- Two identical servo motors drive two wheels in a robot's gear case. The wheels lie in different planes; one pinion design should serve both.
- Datum: the motor's flange face.
- Motor shaft: 16 mm, from a shoulder at 20 to its end at 58, with a 5 × 5 × 28 key from 25 to 53 and an M5 thread in the end. A 24 mm washer goes under the screw.
- Wheels: 42 teeth, module 2, 20°, axis 72 away, tip diameter 88. One has its face from 21 to 35, the other from 45 to 59. Backlash 0.1.
- Each pinion passes the other wheel without touching it.
- The motor goes in with its pinion on, through a 68 mm hole.
- A larger wheel starts at 67.
- 9.5 N m peak, up to 3,900 rpm, in grease.
- 160 a year.

The trick is to make the pinion reversible. It is 40 long, from the shaft's shoulder at 20 to 60, with 16 mm of teeth at one end. Fitted one way, the teeth lie from 44 to 60; turned round, from 20 to 36. Both cover their wheel's 14 mm face with 1 mm over at each side. One batch of 160 replaces two of 80.

A 72 centre distance with a 42-tooth wheel gives 30 teeth and a tip diameter of 64, which goes through the 68 hole with 2 mm all round. The plain hub is 30 mm, and clears the other wheel by 72 − 44 − 15 = 13 mm.

The keyway runs right through, so it works either way round. The pinion ends 2 mm beyond the shaft, so the washer clamps the pinion and not the shaft end. It is 16MnCr5, turned, broached, hobbed, case-hardened and ground for wear.

The part in CadQuery (millimetres):

```python
"""Wrist pinion."""

import math
import cadquery as cq

EDGE = 0.5  # chamfer on turned corners
MODULE = 2  # of the pinion and both its wheels
COUNT = 30
BACKLASH = 0.1  # of the mesh, half off each gear
PRESSURE = math.radians(20)

SHAFT_D = 16
KEY_WIDTH, KEY_DEPTH = 5, 2.3  # DIN 6885: width, depth in hub
HUB_D = 30
TIP_D = MODULE * (COUNT + 2)
SHOULDER, START, END = 20, 44, 60  # hub from the motor's shoulder, teeth from start to end


def polar(radius, angle):
    return radius * math.cos(math.radians(angle)), radius * math.sin(math.radians(angle))


def tooth_gap(count, module, backlash):
    """The gap between two 20 degree involute teeth, on the x axis."""
    pitch_r = module * count / 2
    base_r, root_r, out_r = pitch_r * math.cos(PRESSURE), pitch_r - 1.25 * module, pitch_r + 1.15 * module

    def involute(r):
        return math.tan(math.acos(base_r / r)) - math.acos(base_r / r)

    def flank(r, hand):
        half_gap = math.pi / 2 / count + backlash / 4 / pitch_r + involute(max(r, base_r)) - involute(pitch_r)
        return polar(r, hand * math.degrees(half_gap))

    return (
        cq.Workplane("XY", origin=(0, 0, START))
        .moveTo(*flank(root_r, -1))
        .lineTo(*flank(base_r, -1))
        .threePointArc(flank((base_r + pitch_r) / 2, -1), flank(pitch_r, -1))
        .threePointArc(flank((pitch_r + out_r) / 2, -1), flank(out_r, -1))
        .threePointArc((out_r, 0), flank(out_r, 1))
        .threePointArc(flank((pitch_r + out_r) / 2, 1), flank(pitch_r, 1))
        .threePointArc(flank((base_r + pitch_r) / 2, 1), flank(base_r, 1))
        .lineTo(*flank(root_r, 1))
        .threePointArc((root_r, 0), flank(root_r, -1))
        .close()
        .extrude(END - START)
    )


# Turned blank
hub = (
    cq.Workplane("XY", origin=(0, 0, SHOULDER))
    .circle(HUB_D / 2)
    .extrude(START - SHOULDER)
    .faces("<Z")
    .edges()
    .chamfer(EDGE)
)
rim = (
    cq.Workplane("XY", origin=(0, 0, START))
    .circle(TIP_D / 2)
    .extrude(END - START)
    .edges("%CIRCLE")
    .chamfer(EDGE)
)
gear = (
    hub.union(rim)
    .faces(">Z")
    .workplane(origin=(0, 0, END))
    .hole(SHAFT_D)
    .edges(cq.selectors.RadiusNthSelector(0))
    .chamfer(EDGE)
)

# Teeth; a tooth points along x
gap = tooth_gap(COUNT, MODULE, BACKLASH).val()
gaps = (
    cq.Workplane("XY")
    .polarArray(0, 180 / COUNT, 360, COUNT)
    .eachpoint(lambda loc: gap.moved(loc))
)
gear = gear.cut(gaps)

# Hub keyway
keyway = cq.Workplane("XY", origin=(0, 0, SHOULDER)).box(
    SHAFT_D / 2 + KEY_DEPTH, KEY_WIDTH, END - SHOULDER, centered=(False, True, False)
)

result = gear.cut(keyway)
```
